- Keeps a gate valve's carriage central between two narrow walls and takes the linkage's sideways push.
- Datum: the carriage's centre. Roller axes are 23.4 mm to each side and 22.5 mm above and below; the walls are 28.5 mm to each side. About 0.1 mm of play per side is wanted.
- Journal: bronze, 3.96 mm in diameter and 2.4 mm long between the carriage's face and a head 6 mm across and 0.8 mm thick.
- Behind the carriage's face there is 5.75 mm to the rear wall.
- The linkage pushes with 84 N, 20 mm above centre, so an upper roller takes 84 × 42.5 / 45 = 79 N.
- The walls are annealed 304L. Travel is 48 mm each way, 40,000 cycles between services.
- 1e-10 mbar, 200 °C bake, no grease.
- 1,600 are needed a year.

Axis and wall are 5.1 mm apart, so a 10 mm roller leaves the 0.1 mm of play that is asked for. It turns about one and a half times per stroke.

I turn it from 17-4PH. The steel is hard enough to keep its rim round, and it runs on the bronze journal without grease. The bore is 4 mm, for 0.04 mm of play.

The roller is 2.8 mm thick, with 0.2 mm chamfers, so 2.4 mm of rim touches the wall. At 79 N the contact pressure is √(79 × 110,000 / (π × 2.4 × 5)) = about 480 MPa. That may leave faint tracks in the soft wall, which a life test must judge.

A recess 6.5 mm wide and 0.6 mm deep takes most of the journal's head. It lets the rim be wider than the 2.4 mm journal, and leaves 2.2 mm of bore with 0.2 mm of end play.

CAD program (CadQuery, mm):

```python
"""Side roller. The origin is on its own axis, in the face toward the carriage; z points to the rear wall."""

import cadquery as cq

WHEEL_T = 2.8
WHEEL_RECESS_D = 6.5
WHEEL_RECESS = 0.6
SMALL_EDGE = 0.2
SIDE_ROLLER_D = 10
PIN = 4
diameter = SIDE_ROLLER_D

wheel = (
    cq.Workplane("XY")
    .circle(diameter / 2)
    .extrude(WHEEL_T)
    .edges("%CIRCLE")
    .chamfer(SMALL_EDGE)
    .faces(">Z")
    .workplane(origin=(0, 0, WHEEL_T))
    .cboreHole(PIN, WHEEL_RECESS_D, WHEEL_RECESS)
)

result = wheel
```
